- Closes the stretch of slot between the two carriages of a linear module, and travels with them.
- The carriages' pads leave a gap of 64 mm. At each end of it a flat ledge reaches 13 mm inward, with an M3 thread; the threads are 51 mm apart.
- The slot is 14 mm wide. Its edges have grooves 2 mm high and 21 mm apart at their roots, starting 0.5 mm below the ledges.
- It carries no load except dust and small chips. Oil and grease reach it.
- It must go in from above or the side after the carriages are on their rails.
- Two for each module, so 2,000 a year.

This is a flat strip without load, so I cut it from 1 mm NBR sheet on a steel-rule die, holes included. NBR stands up to the oil and grease, and the strip bends enough to be worked into the grooves.

At 64 mm it fills the gap from pad to pad. A width of 19 mm puts 2.5 mm under each edge of the 14 mm slot, so there is no straight path for a chip, and leaves 1 mm to each groove's root. Lying on the ledges, the 1 mm sheet has 0.5 mm of room above and below, so it slides along without rubbing in normal running.

Two 3.4 mm holes, 51 mm apart, take the M3 screws. Between the ledges only 38 mm is unsupported. The corners have a 1 mm radius, which a bent steel rule can form.

The part in OpenSCAD (millimetres):

```openscad
// Slot filler.

$fn = 96;

CLEAR_3 = 3.4;
CARRIAGE_PITCH = 100;
YOKE_L = 62;
PAD_L = 36;
LEDGE_SCREW_X = (PAD_L + YOKE_L) / 4;
BAND_W = 19;
BAND_T = 1;
FILLER_R = 1;

eps = 0.01;

module filler() {
    difference() {
        linear_extrude(BAND_T)
            offset(r = FILLER_R)
                offset(delta = -FILLER_R)
                    square([CARRIAGE_PITCH - PAD_L, BAND_W], center = true);
        for (side = [-1, 1])
            translate([side * (CARRIAGE_PITCH / 2 - LEDGE_SCREW_X), 0, -eps])
                cylinder(d = CLEAR_3, h = BAND_T + 2 * eps);
    }
}

filler();
```
